- The front half of a waiter robot's head: it gives the robot a friendly face and holds visor, crown and eyes.
- Datum: the top of the neck, on its axis. The neck is 86 mm across.
- The rear half meets it in the upright plane through the axis. Their common outline is about 173 mm wide at 116 mm up.
- Visor: curved, 160 mm wide, from 77 to 184 mm up. A thin mask behind it is bonded to the outside of this part. The eyes shine through two windows in the mask, 44 x 62 mm, 84 mm apart, 128 mm up.
- Crown: a separate cap in another colour, bonded over the top from 155 mm upward. In front its rim arches over the visor's upper edge.
- Ears: discs of 76 mm, centred 10 mm behind the parting and 113 mm up.
- Inside, a level shelf with the eyes is bonded in at 70 mm up.
- Wiped daily, seen from close by. 200 a year; no large injection moulds.

A double-curved shell at 200 a year, without a large mould, suits formed ABS sheet. It is formed on a simple tool, routed and painted. The wall is 2.5 mm, and it leans in by 3° from the parting so that it leaves the tool.

The opening for the eyes follows the visor's outline 7 mm inside it. That rim is the land on which the mask is bonded, and it stays hidden behind the visor. Both eye windows lie within the opening.

The shell runs on to 198 mm, 43 mm above the crown's lower edge at the sides and 14 mm above it over the middle of the visor, so the cap has a broad lap to bond to and needs no butt joint on show. Round cut-outs of 76.4 mm at the sides clear the ears.

Sheet can't form a crisp mouth. The smile is therefore routed with a 10 mm ball cutter along an arc of 17 mm radius. It is about 1 mm deep in the middle, less than half the wall.

The model, in build123d:

```python
"""Face. Its z is measured from the floor: the datum, the top of the neck, lies at z = 1272. The face looks toward -y."""

import math
from bisect import bisect
from functools import cache
from itertools import accumulate, pairwise
from build123d import *

LEFT, RIGHT = SIDES = (-1, 1)
FRONT, BACK = HALVES = (-1, 1)
HEAD_ROWS = (
    (1262, 24, 28, 24, 55, 55, 55),
    (1272, 44, 54, 45, 55, 52, 55),
    (1289, 58, 77, 59, 56, 48, 55),
    (1317, 77, 92, 77, 59, 44, 56),
    (1350, 85.5, 100, 92, 65, 40, 57),
    (1388, 86.5, 102, 98, 68, 42, 57),
    (1428, 83, 95, 93, 65, 48, 57),
    (1459, 68, 78, 76, 59, 53, 56),
    (1481, 41, 48, 47, 55, 55, 55),
    (1490, 18, 21, 21, 55, 55, 55),
    (1492, 5, 6, 6, 55, 55, 55))
DRAFT = 3  # each half leans in from the parting to leave its forming tool
RUN_ON = 12  # the skin runs on past the parting, where the sheet is trimmed
BOND = 0.2
WALL = 2.5
NECK_TOP = 1272
VISOR_CORNERS = 22, 4  # below, above
VISOR_TOP, VISOR_FOOT, CROWN_Z, VISOR_HALF, VISOR_CHEEK, VISOR_LAP = 1456, 1349, 1427, 80, (75, 1370), 7
FACE_TOP = 1470  # under the crown
SMILE_Z, SMILE_RADIUS, SMILE_ANGLE, SMILE_BALL, SMILE_DEEP = 1312, 17, 42, 10, 1.2
EAR_AT = (10, 1385)
EAR_D = 76
UP = (Align.CENTER, Align.CENTER, Align.MIN)
FAR = 400  # clear of any piece


def flowing(rows, step):
    """Rows at even steps on a smooth curve through the given ones."""
    spans = [math.dist(a[:6], b[:6]) for a, b in pairwise(rows)]
    rates = [[(q - p) / h for p, q in zip(a, b)] for (a, b), h in zip(pairwise(rows), spans)]
    slopes = [*rates, rates[-1]]
    for _ in range(20):
        for i, (g, h) in enumerate(pairwise(spans), 1):
            slopes[i] = [(3 * (h * p + g * q) - h * a - g * b) / (2 * (g + h)) for p, q, a, b in zip(rates[i - 1], rates[i], slopes[i - 1], slopes[i + 1])]
    run, out = [0, *accumulate(spans)], []
    count = round(run[-1] / step)
    for s in (run[-1] * i / count for i in range(count + 1)):
        k = min(bisect(run, s), len(spans)) - 1
        h, t = spans[k], (s - run[k]) / spans[k]
        out.append(tuple((1 + 2 * t) * (1 - t) ** 2 * a + t * (1 - t) ** 2 * h * p + t * t * (3 - 2 * t) * b + t * t * (t - 1) * h * q for a, b, p, q in zip(rows[k], rows[k + 1], slopes[k], slopes[k + 1])))
    return tuple(out)


def upright(rows, step):
    return flowing([(-half, z, half, z, front, back, flank, crest, rear, rear) for z, half, front, back, flank, crest, rear in rows], step)


HEAD = upright(HEAD_ROWS, 13)


def quarter(row, half):
    """A quarter of a row's section from the parting to the crest, as across + i depth."""
    depth, flank, crest = (row[4], row[6] / 100, row[7] / 100) if half == FRONT else (row[5], row[8] / 100, row[9] / 100)
    wide, lean = math.dist(row[:2], row[2:4]) / 2, math.tan(math.radians(DRAFT))
    a, b, c, d = complex(wide, 0), complex(wide - lean * flank * depth, flank * depth), complex(crest * wide, depth), complex(0, depth)
    return [(1 - t) ** 3 * a + 3 * t * (1 - t) ** 2 * b + 3 * t * t * (1 - t) * c + t**3 * d for t in (i / 300 for i in range(301))]


def half_section(row, half, run_on, count=14):
    """Points at even steps from one side over the crest to the other."""
    fine = quarter(row, half)
    if run_on:
        fine.insert(0, fine[0] + run_on * complex(math.tan(math.radians(DRAFT)), -1))
    run = [0, *accumulate(abs(q - p) for p, q in pairwise(fine))]
    spots = [(min(bisect(run, s), len(run) - 1) - 1, s) for s in (run[-1] * k / count for k in range(count + 1))]
    points = [fine[i] + (fine[i + 1] - fine[i]) * (s - run[i]) / (run[i + 1] - run[i]) for i, s in spots]
    a, b = Vector(row[0], 0, row[1]), Vector(row[2], 0, row[3])
    return [(a + b) / 2 + (b - a).normalized() * p.real + Vector(0, half * p.imag, 0) for p in [-p.conjugate() for p in points[:-1]] + points[::-1]]


@cache
def skin(rows, half, out=0):
    """The solid inside the skin, grown by out: its front or back half, or all of it for half = 0."""
    if half:
        grid = [half_section(row, half, RUN_ON) for row in rows]
    else:
        grid = [half_section(row, FRONT, 0)[:-1] + half_section(row, BACK, 0)[:0:-1] for row in rows]
    wires, count = [], len(grid[0])
    outward = math.copysign(1, (grid[0][14] - grid[0][0]).cross(grid[1][0] - grid[0][0]).dot(grid[0][0] - grid[0][28]))
    for i, (row, line) in enumerate(zip(rows, grid)):
        points = []
        for j, point in enumerate(line):
            across = line[min(j + 1, count - 1)] - line[max(j - 1, 0)] if half else line[(j + 1) % count] - line[j - 1]
            normal = across.cross(grid[min(i + 1, len(rows) - 1)][j] - grid[max(i - 1, 0)][j]).normalized()
            points.append(point + normal * outward * out)
        if i in (0, len(rows) - 1):  # the end sections stay flat
            square = Vector(row[1] - row[3], 0, row[2] - row[0]).normalized()
            level = sum(p.dot(square) for p in points) / count
            points = [p + square * (level - p.dot(square)) for p in points]
        curve = Edge.make_spline(points, periodic=not half, parameters=list(range(count + (not half))))
        wires.append(Wire([curve, Edge.make_line(points[-1], points[0])] if half else [curve]))
    return Solid.make_loft(wires)


def shell(rows, half, inner, outer, low, high, left=-FAR, right=FAR, seam=BOND):
    """The wall between two offsets of the skin, trimmed at the parting, at two heights and at two sides."""
    with BuildPart() as wall:
        add(skin(rows, half, outer))
        with Locations(((left + right) / 2, half * (FAR + seam) / 2, low)):
            Box(right - left, FAR, high - low, align=UP, mode=Mode.INTERSECT)
        add(skin(rows, half, inner), mode=Mode.SUBTRACT)
    return wall.part


def depth_at(rows, half, x, z):
    k = min(max(bisect([row[1] for row in rows], z) - 2, 0), len(rows) - 4)
    near = rows[k:k + 4]
    weights = [math.prod((z - other[1]) / (row[1] - other[1]) for other in near if other is not row) for row in near]
    curve = quarter([sum(w * v for w, v in zip(weights, column)) for column in zip(*near)], half)
    p, q = next((p, q) for p, q in pairwise(curve) if q.real <= abs(x))
    return p.imag + (q.imag - p.imag) * (p.real - abs(x)) / (p.real - q.real)


def facing(at, normal):
    """A plane whose z is the normal and whose y points upward."""
    return Plane(at, Vector(0, 0, 1).cross(Vector(normal)), normal)


def on_skin(rows, half, x, z):
    """The plane that touches an upright body at x, z; its own z points outward."""
    slopes = [depth_at(rows, half, x - dx, z - dz) - depth_at(rows, half, x + dx, z + dz) for dx, dz in ((0.5, 0), (0, 0.5))]
    return facing((x, half * depth_at(rows, half, x, z), z), (slopes[0], half, slopes[1]))


SMILE_Y = round(SMILE_DEEP - SMILE_BALL / 2 / on_skin(HEAD, FRONT, 0, SMILE_Z).z_dir.dot(Vector(0, -1, 0)) - depth_at(HEAD, FRONT, 0, SMILE_Z), 1)  # the cutter's centre


def visor_outline(inset=0):
    with BuildSketch(Plane.XZ) as outline:
        with BuildLine():
            ThreePointArc((-VISOR_HALF, CROWN_Z), (0, VISOR_TOP), (VISOR_HALF, CROWN_Z))
            ThreePointArc((-VISOR_CHEEK[0], VISOR_CHEEK[1]), (0, VISOR_FOOT), VISOR_CHEEK)
            for side in SIDES:
                Line((side * VISOR_HALF, CROWN_Z), (side * VISOR_CHEEK[0], VISOR_CHEEK[1]))
        make_face()
        fillet(outline.vertices().group_by(Axis.Y)[0], VISOR_CORNERS[0])
        fillet(outline.vertices().group_by(Axis.Y)[-1], VISOR_CORNERS[1] + 1.5 * inset)
        if inset:
            offset(amount=-inset)
    return outline.sketch


def head_half(half, top):
    with BuildPart() as head:
        add(shell(HEAD, half, -WALL, 0, NECK_TOP + BOND, top))
        with Locations((0, *EAR_AT)):
            Cylinder(EAR_D / 2 + BOND, FAR, rotation=(0, 90, 0), mode=Mode.SUBTRACT)
    return head.part


with BuildPart() as face:
    add(head_half(FRONT, FACE_TOP))
    extrude(visor_outline(VISOR_LAP), FAR, mode=Mode.SUBTRACT)
    middle = Axis((0, SMILE_Y, SMILE_Z + SMILE_RADIUS), (0, 1, 0))
    with BuildSketch(Plane((0, SMILE_Y, SMILE_Z), (0, 1, 0), (1, 0, 0)), mode=Mode.PRIVATE) as lips:
        Circle(SMILE_BALL / 2)
    revolve(lips.sketch.rotate(middle, -SMILE_ANGLE), middle, 2 * SMILE_ANGLE, mode=Mode.SUBTRACT)
    with Locations(*[Pos(0, SMILE_Y, SMILE_Z + SMILE_RADIUS) * Rot(0, side * SMILE_ANGLE, 0) * Pos(0, 0, -SMILE_RADIUS) for side in SIDES]):
        Sphere(SMILE_BALL / 2 - 0.01, rotation=(0, 0, 90), mode=Mode.SUBTRACT)

result = face.part
```
